- A driven wheel's hub runs in two ball bearings, 40 x 68 x 15 mm, on a 40 mm journal. One ring design is wanted for two places on that journal.
- Place 1: between the bearings' inner rings. The outer rings are held 5 mm apart.
- Place 2: between the inboard bearing and an M40 locknut of 58 mm diameter, which clamps the whole stack with about 20 kN.
- Beside the inboard bearing lies a circlip, 2.5 mm thick. Its lugs reach inward to 55.6 mm diameter and must not touch anything that turns.
- The bearings' inner rings are 49 mm across their faces.
- Turns at up to 150 rpm, sealed from dirt.
- 400 a year.

Between the bearings the length is settled: 5 mm, the same as the outer rings' spacing, or the locknut would preload the balls. I check whether 5 mm also suits the second place. The circlip takes up 2.5 mm beside the bearing, so the locknut's face stands 2.5 mm clear of its lugs. Bearing directly on the inner ring, the nut would foul them. One ring therefore serves both places.

The outside is 48 mm. That stays on the inner ring's 49 mm face and passes the lugs with 3.8 mm to spare. The bore is 40.2 mm, so it slides over the journal without locating on it.

With 0.3 mm chamfers on the outer edges the face area is about 495 mm², and 20 kN presses on it with 40 MPa. Plain C45 turned from bar takes that easily; a black finish keeps rust off.

CAD program (CadQuery, mm):

```python
"""Inner spacer."""

import cadquery as cq

SPACER_L = 5


def sleeve(bore, d, length, c=0.5):
    """The half section of a plain ring with broken outer edges."""
    return [(bore, 0), (d - 2 * c, 0), (d, c), (d, length - c), (d - 2 * c, length), (bore, length)]


INNER_SPACER = sleeve(40.2, 48, SPACER_L, 0.3)
profile = INNER_SPACER

result = (
    cq.Workplane("XZ")
    .polyline([(d / 2, z) for d, z in profile])
    .close()
    .revolve(360, (0, 0, 0), (0, 1, 0))
)
```
